Under a robot's carton gripper, a claw swings in below the carton. An air cylinder turns the claw's shaft through this lever.

- Shaft: 16 mm, mild steel; the lever is fixed to it for good
- The cylinder's stroke of 60 must turn the shaft by 44°, evenly to both sides of square
- Cylinder eye: 16 wide, bore 12, beside the lever; its pin is a shoulder screw with an M10 thread, 16 long, that goes into the lever
- Cylinder force up to 754 N, both ways, at every carton
- Indoors, with some oil and moisture
- One per gripper, 800 a year

Stroke and swing set the length: 30 / sin 22° = 80 mm from shaft to pin.

The lever is to stay on its shaft for good, so it is welded, and mild steel S235 suits both parts. A key or clamp would work loose under force that changes direction at every carton.

10 mm plate gives the M10 pin nearly seven turns of thread, so it needs no nut. The outline runs round two circles, of radius 18 at the shaft and 13 at the pin, and is laser cut with its 16.2 mm shaft hole. At the shaft 754 N × 80 mm = 60 N m acts on the section beside the hole, and bends it with 31 MPa. That is low for plate beside a weld. The weld itself takes the 60 N m as shear round the shaft. It runs all round on both faces with a throat of 4 mm, so it bears 60,000 / (2 × 2π × 8² × 4) = 19 MPa, which is low enough for a weld that is loaded both ways.

The thread is tapped before welding. Zinc plating comes last, because welding would burn it off.

The model, in FreeCAD:

```python
"""Claw lever."""

import math

import FreeCAD as App
import Part
from FreeCAD import Vector


def polar(radius, angle, centre=(0, 0)):
    return Vector(centre[0] + radius * math.cos(math.radians(angle)), centre[1] + radius * math.sin(math.radians(angle)), 0)


def belt(circles):
    """A face that runs anticlockwise round circles (u, v, radius); a negative radius is a hollow."""
    normals = [math.degrees(math.atan2(b[1] - a[1], b[0] - a[0]) - math.acos((a[2] - b[2]) / math.dist(a[:2], b[:2]))) for a, b in zip(circles, circles[1:] + circles[:1])]
    bends = []
    for k, (u, v, radius) in enumerate(circles):
        sweep = (normals[k] - normals[k - 1]) % 360 - (360 if radius < 0 else 0)
        bends.append([polar(radius, normals[k - 1] + sweep * part, (u, v)) for part in (0, 0.5, 1)])
    edges = []
    for bend, following in zip(bends, bends[1:] + bends[:1]):
        edges.append(Part.Arc(*bend).toShape())
        edges.append(Part.LineSegment(bend[-1], following[0]).toShape())
    return Part.Face(Part.Wire(edges))


SHOULDER_SCREWS = {"Claw pin": (12, 16, 10, 16)}  # ISO 7379: shoulder and thread, each with its length
CLAW_SHAFT = 16
CLAW_LEVER = 80
CLAW_PLATE = 10

lever = belt([(0, 0, 18), (CLAW_LEVER, 0, 13)]).extrude(Vector(0, 0, CLAW_PLATE))

shaft_hole = Part.makeCylinder((CLAW_SHAFT + 0.2) / 2, CLAW_PLATE + 2, Vector(0, 0, -1))
pin_thread = Part.makeCylinder(SHOULDER_SCREWS["Claw pin"][2] / 2, CLAW_PLATE + 2, Vector(CLAW_LEVER, 0, -1))
lever = lever.cut(shaft_hole).cut(pin_thread)

result = lever
Part.show(result)
```
